- Sets the height and the end of the sounding length of a ukulele's four strings, and passes their vibration to the bridge.
- Sits in a slot in the rosewood bridge: 3 mm wide, 62 mm long with round ends, 4.5 mm deep. The slot's floor is 2.5 mm above the soundboard.
- Strings cross at ±7.5 and ±22.5 mm from the middle, and must lie 10.4 mm above the soundboard.
- Behind it they drop at 37°. Of their 270 N, about 162 N presses down and 54 N pushes toward the neck.
- String height is corrected on each instrument, and again after years, so it must come out by hand.
- Strings are 0.7 to 0.85 mm thick and mustn't be cut.
- 3,000 a year.

Height follows from the neighbours: 10.4 − 2.5 = 7.9 mm, of which 3.4 mm stands clear of the bridge. The strings' forward push bends it there by 54 × 3.4 = 184 N·mm, only about 2 MPa over the full length.

The fit matters more than strength. The saddle is 3.03 mm thick, 0.03 mm over the slot, so it sits without rattling and fingers can still pull it out. Lengthwise it has 0.1 mm of play at each end, so only the flat faces grip. The strings hold it down, so no glue is needed, and its foot can be sanded to lower them.

The upper edges are rounded to 1 mm, so no string bends over a sharp corner. That leaves a crown about 1 mm wide, which can be filed to tune each string's length.

Melamine is hard, even and cheap in blanks, and mills cleanly to this plain shape.

The model, in FreeCAD:

```python
"""Saddle. z = 0 is its foot, on the floor of the bridge's slot, 2.5 mm above the soundboard."""

import FreeCAD as App
import Part
from FreeCAD import Vector

SADDLE_L, SADDLE_T, SADDLE_FOOT, SADDLE_TOP, SADDLE_R = 62, 3, 2.5, 10.4, 1
SADDLE_TIGHT, SADDLE_END_PLAY = 0.03, 0.1  # a push fit, from which fingers pull it to be sanded to height

height = SADDLE_TOP - SADDLE_FOOT
x = SADDLE_L / 2 - SADDLE_END_PLAY
r = (SADDLE_T + SADDLE_TIGHT) / 2

outline = Part.Wire(
    [
        Part.LineSegment(Vector(r - x, -r, 0), Vector(x - r, -r, 0)).toShape(),
        Part.Arc(Vector(x - r, -r, 0), Vector(x, 0, 0), Vector(x - r, r, 0)).toShape(),
        Part.LineSegment(Vector(x - r, r, 0), Vector(r - x, r, 0)).toShape(),
        Part.Arc(Vector(r - x, r, 0), Vector(-x, 0, 0), Vector(r - x, -r, 0)).toShape(),
    ]
)
saddle = Part.Face(outline).extrude(Vector(0, 0, height))
top_edges = [e for e in saddle.Edges if e.BoundBox.ZMin > height / 2]

result = saddle.makeFillet(SADDLE_R, top_edges)
Part.show(result)
```
